At each corner of a heavy cabinet, a castor and a levelling foot need threads above the 5 mm web of a base channel, which is too thin to hold them; 1,600 such pieces a year go inside the channels, at both left and right ends. Seen from the castor's swivel axis, its four M8 bolts stand 40 mm either way along the channel and 30 mm across, and reach 10 mm past the web; the M12 foot stands 155 mm toward the cabinet's middle and 5 mm toward the channel's taller leg. The web is flat for 40 mm toward the short leg and 50 mm toward the tall one, the channel ends 61 mm outward of the axis, and on an uneven floor a foot can carry 355 kg, half the loaded cabinet.

One plate holds all five threads, so castor and foot are located together and only one piece has to be welded in. It is 230 x 90 mm, laser-cut from 12 mm stainless 304, then drilled and tapped. The width fills the flat part of the web without climbing its bends, and the outer end stays 6 mm inside the channel.

The foot decides the thickness. 12 mm gives its M12 thread one full diameter, almost seven turns, where the web alone would give fewer than three. The load of 3,480 N on a thread cylinder of π x 10.1 x 12 = 381 mm² is about 9 MPa. The castor bolts get 10 mm, or eight turns, and end below the pad's top.

All threads run right through. Turned over, the same pad therefore fits the other end of the channel, with the foot still on the correct side, and no left and right versions are needed.

The model, in CadQuery:

```python
"""Castor pad.

x = 0 and z = 0 are the middle of the pad's length and thickness; y = 0 is the outer face of the channel's short leg.
The castor's swivel axis stands at x = 60, y = 50. +X points to the channel's near end, +Y to its taller leg, and
z = -6 lies on the web. CASTOR_X, FOOT_X and PAD_X count from the middle of the channel's length.
"""

import cadquery as cq

CHANNEL_W, PAD_L, PAD_W, PAD_T, PAD_X = 110, 230, 90, 12, 475
CASTOR_X = 535
CASTOR_Y = 50
CASTOR_BOLTS = [(x, y) for x in (-40, 40) for y in (-30, 30)]  # EN 12532 top plate
FOOT_X = 380
FOOT_Y = 55

# tapped for castor and foot
pad = (
    cq.Workplane("XY", origin=(0, CHANNEL_W / 2, 0))
    .box(PAD_L, PAD_W, PAD_T)
    .faces(">Z")
    .workplane(origin=(CASTOR_X - PAD_X, CASTOR_Y, 0))
    .pushPoints(CASTOR_BOLTS)
    .hole(8)
    .faces(">Z")
    .workplane(origin=(FOOT_X - PAD_X, FOOT_Y, 0))
    .hole(12)
)

result = pad
```
